- The fixed half of a robot elbow's end stop. It must push 8 kN against a rubber buffer at either end of the swing.
- Datum: the elbow's axis, z 0 on the reducer's flange, z rising toward the arm.
- Reducer: M6 case screws on a 134 mm circle, the first ones 11.25° each side of the stop's middle, then every 22.5°. Inside them its case stands up 15 mm, 120 mm in diameter.
- Housing: surrounds the reducer with a bore of 146 mm up to z 17.
- Arm's hub: turns above z 18. Its ring groove, radius 56.5 to 73.5, runs up to z 48. The buffers lie in it, 24 mm high, on its far floor.
- Paint mist. One per robot, 300 a year.

The push is high above the flange, so the block has a long foot and a short, stout post. The foot is a 10 mm arc, 11 mm wide, that spans 124° and takes six of the reducer's own case screws. With about 15 kN in each M6 of grade 12.9, friction alone holds 6 × 15 × 0.15 = 13.5 kN against the 8.

The post spans 42° and rises to z 47, 1 mm short of the groove's floor. Its head fills the groove to within 1 mm on each side, so it meets the whole buffer as that bulges. Below z 17 the inner face steps back to radius 61.5, which clears the reducer's case by 1.5 mm.

Two of the screws pass through the post. Their heads sit in a saddle at z 40, below its top.

It is milled from 42CrMo4, since only 2.2 mm of metal is left beside each screw hole.

CAD program (CadQuery, mm):

```python
"""J3 stop block."""

import math
import cadquery as cq


def polar(radius, angle, about=(0, 0)):
    return about[0] + radius * math.cos(math.radians(angle)), about[1] + radius * math.sin(math.radians(angle))


def circle_of(pitch, count, first=0, about=(0, 0)):
    return [polar(pitch / 2, first + 360 * k / count, about) for k in range(count)]


CLEAR = {3: 3.4, 4: 4.5, 5: 5.5, 6: 6.6, 8: 9, 10: 11, 12: 13.5, 14: 15.5, 16: 17.5}
RV20 = dict(flange=20, out_z=44, screw=6, pitch=134, holes=circle_of(134, 16, 11.25))
J3_STOP = dict(unit=RV20, width=11, saddle=40, groove=(56.5, 73.5), depth=30)
STOP_SEAT = 10
STOP_PLAY = 1
STOP_HALF = 62
POST_HALF = 21
SADDLE_HALF = 16
JOINT_Y = 99
ARM_IN = 100
HUB_SEAT = 106


def sector(inner, outer, start, end, z=0):
    low, high = ([polar(r, a) for a in (start, (start + end) / 2, end)] for r in (inner, outer))
    return (
        cq.Workplane("XY", origin=(0, 0, z))
        .moveTo(*high[0])
        .threePointArc(high[1], high[2])
        .lineTo(*low[2])
        .threePointArc(low[1], low[0])
        .close()
    )


def stop_outline(stop):
    pitch = stop["unit"]["pitch"]
    return sector((pitch - stop["width"]) / 2, (pitch + stop["width"]) / 2, -STOP_HALF, STOP_HALF)


def head_outline(stop, half=POST_HALF, more=0, z=0):
    """The post's head fills the groove, so that it meets the whole face of a buffer as that bulges."""
    return sector(stop["groove"][0] + STOP_PLAY - more, (stop["unit"]["pitch"] + stop["width"]) / 2 + more, -half, half, z)


def post_heights(stop):
    """From the reducer's flange to the underside of the head, which stands over the reducer's front, and to its top."""
    flange = HUB_SEAT - stop["unit"]["out_z"] + stop["unit"]["flange"]
    return JOINT_Y - flange, ARM_IN + stop["depth"] - STOP_PLAY - flange


def stop_screws(stop):
    return stop["unit"]["holes"][1:3] + stop["unit"]["holes"][-3:-1]


def post_screws(stop):
    return [stop["unit"]["holes"][0], stop["unit"]["holes"][-1]]


stop = J3_STOP

neck, high = post_heights(stop)
screws = (
    cq.Workplane("XY")
    .pushPoints(stop_screws(stop) + post_screws(stop))
    .circle(CLEAR[stop["unit"]["screw"]] / 2)
    .extrude(high)
)

# about the reducer's axis, z = 0 on its flange
block = (
    head_outline(stop)
    .extrude(high)
    .cut(cq.Workplane("XY").circle((stop["unit"]["pitch"] - stop["width"]) / 2).extrude(neck))
    .union(stop_outline(stop).extrude(STOP_SEAT))
    .cut(head_outline(stop, SADDLE_HALF, 1, stop["saddle"]).extrude(high))
    .cut(screws)
)

result = block
```
